28 magnets of alternating polarity need a ring round them that closes their magnetic circuit and holds them at 7,000 rpm. Measure back from the face of the aluminium bell that the ring stands against. The bell's spigot, 87.08 mm in diameter, reaches 4.5 mm back. The magnets, 7.5 mm wide, 2.5 mm thick and 4.2 g each, are bonded in from 2 to 32 mm, and their inner faces must lie at radius 40.98 mm with 0.02 mm of adhesive behind them. The field at their faces is about 1 T. A fixed part begins 34 mm back. The outside may reach 105 mm, but mass matters in an aircraft. The motor works outdoors, in damp air. 200 rings a year.

The ring has to be steel, since it carries half of each magnet's flux to the next one. With a wall of 2 mm that makes 3.75 × 1 / 2 = about 1.9 T, close to saturation. A thicker wall would ease it, but mass counts, so I stop at 91 mm outside over a bore of 87 mm.

Each magnet pulls outward with 0.0042 × 0.0422 × 733² = 95 N, which puts only about 6 MPa into the wall. The press adds at most 0.09 / 87 × 210,000 = 217 MPa, under yield.

S355 tube wastes less metal than bar. Inside and outside are turned in one chucking, which keeps the wall even and the rotor near balance. The bore is held to H6 for the press on the spigot. At 33 mm long, the ring covers the magnets and stays 1 mm short of the fixed part. Edges are broken 0.3 mm, and zinc plating keeps off rust.

CAD program (OpenSCAD, mm):

```openscad
// Rotor ring.

$fn = 360;

MOTOR_D = 91;
EDGE = 0.3; // broken edges
RING_L = 33;
RING_BORE = 87;

module ring() {
    rotate_extrude()
        polygon([
            [RING_BORE / 2 + EDGE, 0],
            [MOTOR_D / 2 - EDGE, 0],
            [MOTOR_D / 2, EDGE],
            [MOTOR_D / 2, RING_L - EDGE],
            [MOTOR_D / 2 - EDGE, RING_L],
            [RING_BORE / 2 + EDGE, RING_L],
            [RING_BORE / 2, RING_L - EDGE],
            [RING_BORE / 2, EDGE]
        ]);
}

ring();
```
